- The foot of a walking humanoid that must stand, sway and kick on one leg.
- Datum: floor level, under the ankle roll axis; x toward the foot's outer side, y to the rear.
- Two sheet flanges rest on it 7 mm above the floor. Each is held by two 2.6 × 8 mm tapping screws through 1.5 mm sheet, at x 5 and 37; one pair at y -28.5, the other at y 28.5.
- Between the flanges, at y -13 to 13, the tail of the ankle servo swings down to 2.6 mm above the floor, near x 20, when the ankle rolls by its full 30°.
- The other foot's ankle axis may come as near as 46 mm, so each foot keeps within 23 mm on its inner side.
- Load: the 1.5 kg robot on one foot. A stalled ankle of 1.37 N m pulls a screw with about 50 N.
- Level indoor floors, frequent knocks.
- 1,600 a year, for left and right feet together.

Balance asks for a large foot, but the inner side has only 23 mm. I make the sole 84 mm wide and shift its middle 21 mm outward, so it reaches 21 mm inward and 63 mm outward. It is 120 mm long.

The screws then lie 16 mm to either side of the sole's middle. The shape is symmetric, and one mould serves both feet.

ABS, moulded as a tray: a 2 mm floor with a rim 10 mm high, which stiffens it. The rim flares 8° and has a 4 mm radius at the bottom, so edges ride over small steps and the piece leaves the mould easily. About 110 × 74 mm lies flat on the floor. Between the flanges the tray has no ribs, and the servo's tail passes 0.6 mm over its 2 mm floor.

Four 6 mm posts rise to the flanges. Ribs 1.4 mm thick join them in pairs and spread the screws' pull. The pilots run through the floor. An 8 mm screw so gets 6.5 mm of depth, and its point stays 0.5 mm above the ground.

The part in CadQuery (millimetres):

```python
"""Sole. The origin is its middle at floor level, 21 mm outward and 4 mm to the rear of the brief's datum; y points to the rear and z up."""

import cadquery as cq

COLLAR = 16.5
PILOT_26 = 2.1
DRAFT = 1
ARM_T = 4
HORN_FACE = COLLAR + ARM_T
SOLE_L, SOLE_W, SOLE_END_W, SOLE_R, SOLE_H, SOLE_T, SOLE_FLARE = 120, 84, 60, 18, 10, 2, 8
SOLE_OUT, SOLE_BACK = 21, 4                 # the sole's middle, from the ankle roll axis
SOLE_POST_H = 7
SOLE_SCREW_X = 16
ANGLE_SCREW_Y = 8
ANGLE_TOE = 43


def sole_body(inset=0.0):
    x, y, side, end = SOLE_END_W / 2 - 0.8 * inset, SOLE_L / 2 - 4 - 0.9 * inset, SOLE_W / 2 - inset, SOLE_L / 2 - inset
    outline = (
        cq.Sketch()
        .arc((x, -y), (side, 0), (x, y))
        .arc((x, y), (0, end), (-x, y))
        .arc((-x, y), (-side, 0), (-x, -y))
        .arc((-x, -y), (0, -end), (x, -y))
        .assemble()
        .vertices()
        .fillet(SOLE_R - inset)
    )
    return (
        cq.Workplane("XY", origin=(0, 0, SOLE_H))
        .placeSketch(outline)
        .extrude(inset - SOLE_H, taper=SOLE_FLARE)
        .faces("<Z")
        .edges()
        .fillet(4 - inset)
    )


SOLE_SCREWS = [(sx * SOLE_SCREW_X, sy * (HORN_FACE + ANGLE_SCREW_Y) - SOLE_BACK) for sx in (-1, 1) for sy in (-1, 1)]

# posts and ribs under the foot angles
ribs = (
    cq.Sketch()
    .push(SOLE_SCREWS)
    .circle(3)
    .rect(1.4, 13)
    .push([(0, y) for x, y in SOLE_SCREWS if x > 0])
    .rect(2 * (ANGLE_TOE - SOLE_OUT) + 14, 1.4)
    .clean()
)
posts = (
    cq.Workplane("XY", origin=(0, 0, SOLE_T - 0.5))
    .placeSketch(ribs)
    .extrude(SOLE_POST_H - SOLE_T + 0.5, taper=DRAFT)
)

result = (
    sole_body()
    .cut(sole_body(SOLE_T))
    .union(posts)
    .copyWorkplane(cq.Workplane("XY", origin=(0, 0, SOLE_H)))
    .pushPoints(SOLE_SCREWS)
    .hole(PILOT_26)
)
```
